An encoder's glass code disc must turn with a motor's shaft, centred and at a set height.

1. Shaft end: 4.99 mm (5 g6), 6.9 mm long beyond a step of 7.4 mm across; its last 6 mm has a flat 0.5 mm deep. Heights count from the step.
2. Disc: 35 mm across, bore 10 mm, 1 mm thick, 2.2 g. Its underside lies at 5.2 mm.
3. The disc's track, at 15.9 mm radius, may run at most 0.03 mm off centre.
4. Above the disc, a circuit board begins at 8 mm. Below it, screw heads stand 11.8 mm from the axis, up to 1.9 mm high.
5. The part goes on after the motor is closed, with its disc and before the circuit board, and must come off again. Tools reach it only from the side, through a window 8 mm wide.
6. Up to 3,000 rpm, 30,000 a year.

Centring decides how this is made. It is turned from 6061-T6 bar, with bore, disc seat and spigot cut in one chucking so that they share an axis. The 5 mm bore has 0.005 mm of play a side on the shaft, and the 9.96 mm spigot 0.02 mm in the disc: 0.025 mm at nominal sizes. Tolerances take that past the 0.03 mm allowed: a bore reamed to H7 can have 0.012 mm a side on the g6 shaft, which makes 0.032 mm before the disc's own errors. So the spigot places the disc only roughly. With the hub turning on an expanding pin in its bore, the disc is centred by its track, under a camera, to 0.01 mm before the glue sets. That makes 0.022 mm, and leaves 0.008 mm for the shaft end's own run-out.

The back face rests on the shaft's step, so the height needs no setting. A flange 18 mm across and 0.8 mm thick carries the disc at 5.2 mm and gives the glue a ring 4 mm wide. The spigot is 1.3 mm high, 0.3 mm more than the disc.

The body below is 12 mm across. That leaves 3.5 mm of wall for an M2.5 set screw, 2.7 mm above the step, which bears on the shaft's flat; a screw 4 mm long ends flush.

CAD program (build123d, mm):

```python
"""Disc hub."""

from build123d import *

LEAD_IN = 0.3
M25 = 2.5
HUB_D = 12
HUB_BORE = 5
HUB_L = 4.4
SET_SCREW_AT = 2.7
HUB_FLANGE_D, HUB_FLANGE_T, HUB_SPIGOT_D, HUB_SPIGOT_H = 18, 0.8, 9.96, 1.3


def hub_section():
    """(radius, z) of the outside, from the motor's side to the disc's."""
    seat = HUB_L + HUB_FLANGE_T
    top = seat + HUB_SPIGOT_H
    return [(HUB_D / 2 - LEAD_IN, 0), (HUB_D / 2, LEAD_IN), (HUB_D / 2, HUB_L), (HUB_FLANGE_D / 2, HUB_L), (HUB_FLANGE_D / 2, seat),
            (HUB_SPIGOT_D / 2, seat), (HUB_SPIGOT_D / 2, top - LEAD_IN), (HUB_SPIGOT_D / 2 - LEAD_IN, top)]


top, bore = hub_section()[-1][1], HUB_BORE / 2
with BuildPart() as hub:
    with BuildSketch(Plane.XZ):
        Polygon(*hub_section(), (bore + LEAD_IN, top), (bore, top - LEAD_IN), (bore, LEAD_IN), (bore + LEAD_IN, 0), align=None)
    revolve(axis=Axis.Z)
    with BuildSketch(Plane.XZ):
        with Locations((0, SET_SCREW_AT)):
            Circle(M25 / 2)
    extrude(amount=HUB_D, mode=Mode.SUBTRACT)

result = hub.part
```
